A companion robot has two microphones behind each side wall of its face and compares them to find who is speaking. Each must hear through its own port only, and nothing of the loudspeakers inside the head. Design the seal between the microphone board and the wall.

The board's nose is a flat face, 24 mm long and 5.5 mm high, with the microphones' inlets 2.1 mm from its rear edge, 7 mm to each side of the centre. Opposite them, the plastic wall has two round ports of 4 mm. The gap between nose and wall is 3 to 4 mm and varies from head to head. The wall is slightly curved. The board slides in behind the wall from the rear, with no access afterwards. Each robot takes two seals, 3,000 a year.

A gap that varies by a millimetre against a curved wall calls for something soft. I use self-adhesive closed-cell foam, 4.5 mm thick; open-cell foam would let the loudspeakers' sound through. It is squeezed by 0.5 mm in the widest gap and by a third in the narrowest, so it seals in both wherever it lies between nose and wall. The adhesive holds it on the board's nose while the board slides in.

The strip is 24 x 6 mm and covers nearly the whole nose. Two holes of 2.5 mm lie 14 mm apart. That leaves 11.5 mm of foam between the two sound paths and 1.75 mm at the edges. The seal itself is narrower. Against the wall, round the 4 mm ports, it is 10 mm wide between them and 1 mm at the edges. On the nose, the strip stands 0.9 mm over the rear edge, so only 0.85 mm of foam is backed behind each hole. Most of that faces the open port: the nose ends 2.1 mm from the port's centre and the wall begins at 2 mm, so only 0.1 mm of foam is squeezed between them. That is no seal, and the loudspeakers' sound can get in. The wall's ports must therefore be drilled 2.5 mm wide instead of 4 mm, like the strip's holes; then the whole 0.85 mm is squeezed. A strip stuck on 0.7 mm toward the rear would leave only 0.15 mm of the seal on the nose. A jig must therefore set the strip to within 0.3 mm, which leaves 0.55 mm of seal and a passage 2.2 mm wide. So narrow a seal must still be tried on a first head, with the ports taped shut and the loudspeakers playing.

The shape is flat, with nothing but an outline and two holes, so a steel-rule die cuts it in one stroke.

CAD program (FreeCAD, mm):

```python
"""Microphone gasket."""

import FreeCAD as App
import Part
from FreeCAD import Vector

MIC_Y = (20, 34)
PAD_T = 4.5
MIC_GASKET = (24, 6, 1)
MIC_INLET = 2.5


def pair(x, *rest):
    return [(x, *rest), (-x, *rest)]


def holes(shape, points, d, depth):
    """Holes from the XY plane along its normal."""
    return shape.cut([Part.makeCylinder(d / 2, depth, Vector(*p)) for p in points])


MIC_THROATS = pair((MIC_Y[1] - MIC_Y[0]) / 2, 0, 0)


def make_microphone_gasket():
    # each microphone hears through its own port only
    length, width, radius = MIC_GASKET
    gasket = Part.makeBox(length, width, PAD_T, Vector(-length / 2, -width / 2, 0))
    corners = [
        e for e in gasket.Edges
        if abs(e.BoundBox.ZLength - PAD_T) < 1e-3
    ]
    gasket = gasket.makeFillet(radius, corners)
    return holes(gasket, MIC_THROATS, MIC_INLET, PAD_T)


result = make_microphone_gasket()
Part.show(result)
```
